At the lower end of a field robot's left front arm, two ultrasonic sensors need a common carrier.

Datum: the centre of the arm's end face; x to the right, y rearward, z up. Left and right are as seen from in front of the robot.

- The arm is 15 mm square, with its long edges chamfered by 1.5 mm, and turned 45 degrees about its own axis. It rises from the datum, leaning 14 degrees rearward and 1 degree to the left. A 2.3 mm pilot hole crosses it 6 mm above its end, from rear right to front left.
- The forward sensor is a bare board, 45 x 20 x 1.6 mm, with its front face centred at (1.1, -21.5, -19.5) and looking along -y. Its holes are at ±20.3 and ±7.8 mm, for 2.2 mm tapping screws. Solder joints and a plug need 5 mm behind it, and the plug enters from above.
- The side sensor comes in a holder whose back is centred at (-15.9, -10.5, 8.5) and faces left. Two 2.9 mm tapping screws hold it, 5 mm above and below that point.

A knock of 50 N can hit the forward sensor. Rain and mud are normal. Ten a year.

Three directions meet here that share no plane, and only ten are made, so I print it in PETG, with supports.

A 21 mm square sleeve grips the arm over 12 mm and closes below with a 5 mm floor. Its socket is 15.4 mm wide, with a flared mouth, and one tapping screw goes into the arm's pilot hole. The walls are 2.8 mm thick. A 50 N knock on the forward sensor, about 25 mm below the sleeve's middle, presses them with 50 x 25 / 8 = 156 N. It comes at a corner of the sleeve, so two walls share it, with 156 / √2 = 110 N each, and bend outward. Where they meet, the moment is about 110 x 15.4 / 10 = 169 N mm. The upper 6 mm of a wall have a section modulus of 6 x 2.8² / 6 = 7.8 mm³, so that is 22 MPa. PETG bears about 45 MPa along its layers and perhaps half of that across them, so I print the sleeve upright.

Sharp corners in the socket would about double the stress there, to 44 MPa, and use up the reserve. So they have a radius of 2 mm, which widens to 2.8 mm at the mouth, and for which the arm's chamfers leave room.

The forward board stands on four posts, 5.4 mm high, which leave room for its solder joints and plug. All four have pilot holes. A 4 mm plate carries the posts, and a block at its upper edge joins it to the sleeve. A 10 x 22 mm pad with two pilot holes takes the side sensor's holder.

CAD program (FreeCAD, mm):

```python
"""Left foot."""

import math

import FreeCAD as App
import Part
from FreeCAD import Vector

CLEAR = {2: 2.4, 3: 3.4, 4: 4.5, 5: 5.5, 6: 6.6, 8: 9}  # clearance holes, ISO 273 medium
PILOT = {2.2: 1.7, 2.9: 2.3}  # holes for tapping screws in PETG
arm_w = 15
arm_l = 246
arm_play = 0.2
arm_top, arm_lean = (144.5, -244, 327), 1
arm_rake = 14
socket_floor = 4
socket_r, socket_mouth_r = 2, 2.8  # the socket is round in its corners, so that the arm doesn't prise it open
sleeve_w, sleeve_depth, sleeve_floor, sleeve_screw = 21, 12, 5, 6
front_sonar_at, side_sonar_at = (139, -326, 65), (166, -315, 93)
sonar_w = 45
sonar_h = 20
sonar_t = 1.6
sonar_holes = ((-20.3, -7.8), (20.3, 7.8), (20.3, -7.8), (-20.3, 7.8))
holder_h = 24
holder_back = -10
holder_floor = -7
holder_screws = ((0, -5), (0, 5))


def pos(x, y, z):
    return App.Placement(Vector(x, y, z), App.Rotation())


def rot(x, y, z):
    turn = App.Rotation(Vector(1, 0, 0), x) * App.Rotation(Vector(0, 1, 0), y) * App.Rotation(Vector(0, 0, 1), z)
    return App.Placement(Vector(0, 0, 0), turn)


def outline(w, l, z=0, at=(0, 0), r=0):
    """A rectangle about a point, with round corners if r is given."""
    x, y = at
    a, b = w / 2 - r, l / 2 - r
    corners = [Vector(x + a, y + b, z), Vector(x - a, y + b, z), Vector(x - a, y - b, z), Vector(x + a, y - b, z)]
    if not r:
        return Part.makePolygon(corners + corners[:1])
    arcs = [Part.makeCircle(r, c, Vector(0, 0, 1), 90 * i, 90 * i + 90) for i, c in enumerate(corners)]
    edges = []
    for i, arc in enumerate(arcs):
        following = arcs[(i + 1) % 4]
        edges += [arc, Part.makeLine(arc.valueAt(arc.LastParameter), following.valueAt(following.FirstParameter))]
    return Part.Wire(edges)


def discs(d, h, place, z=0, at=((0, 0),)):
    """Cylinders from z to z + h of a place."""
    low = min(z, z + h)
    return [Part.makeCylinder(d / 2, abs(h), Vector(x, y, low)).transformed(place.toMatrix()) for x, y in at]


def pads(w, l, h, place, z=0, at=((0, 0),), r=0):
    """Blocks from z to z + h of a place."""
    low = min(z, z + h)
    return [
        Part.Face(outline(w, l, low, point, r)).extrude(Vector(0, 0, abs(h))).transformed(place.toMatrix())
        for point in at
    ]


def facing(point, z, x):
    z, x = Vector(*z), Vector(*x)
    return App.Placement(Vector(*point), App.Rotation(x, z.cross(x), z, "ZXY"))


BEHIND = rot(-90, 0, 0)
arm_place = pos(*arm_top) * rot(-arm_rake, arm_lean, 45)  # the right front arm hangs along its -z
arm_end = socket_floor + arm_l
front_sonar_place = facing(front_sonar_at, (0, -1, 0), (1, 0, 0))
side_sonar_place = facing(side_sonar_at, (1, 0, 0), (0, 1, 0))


def make_right_foot():
    """Drawn about the lower end of its arm, with the axes of the product."""
    origin = pos(*arm_place.multVec(Vector(0, 0, -arm_end))).inverse()
    arm = origin * arm_place * pos(0, 0, -arm_end)
    ahead = origin * front_sonar_place
    aside = origin * side_sonar_place
    screw = arm * pos(0, 0, sleeve_screw) * BEHIND

    solids = pads(sleeve_w, sleeve_w, sleeve_floor + sleeve_depth, arm, -sleeve_floor, r=1.5)
    solids += pads(sonar_w, sonar_h, -4, ahead, holder_floor, r=2)
    solids += pads(4.4, 4.4, -holder_floor - sonar_t, ahead, holder_floor, sonar_holes, r=2)
    solids += pads(30, 11, -16, ahead, holder_floor, [(1, sonar_h / 2 + 3.5)])
    solids += pads(10, holder_h - 2, -8, aside, holder_back, r=2)
    foot = solids[0].multiFuse(solids[1:]).removeSplitter()

    socket_w = arm_w + 2 * arm_play
    mouth_w = arm_w + 2
    inset = math.tan(math.radians(40))
    mouth = Part.makeLoft(
        [
            outline(mouth_w - 2 * inset, mouth_w - 2 * inset, sleeve_depth - 1, r=socket_mouth_r - inset),
            outline(mouth_w, mouth_w, sleeve_depth, r=socket_mouth_r),
        ],
        True,
        True,
    )
    cuts = pads(socket_w, socket_w, 3 * sleeve_depth, arm, r=socket_r)
    cuts += [mouth.transformed(arm.toMatrix())]
    cuts += discs(CLEAR[3], sleeve_w, screw)
    cuts += discs(PILOT[2.2], -9, ahead, at=sonar_holes)
    cuts += discs(PILOT[2.9], -7.2, aside, holder_back, holder_screws)
    for tool in cuts:
        foot = foot.cut(tool)
    return foot.removeSplitter()


result = make_right_foot().mirror(Vector(0, 0, 0), Vector(1, 0, 0))
Part.show(result)
```
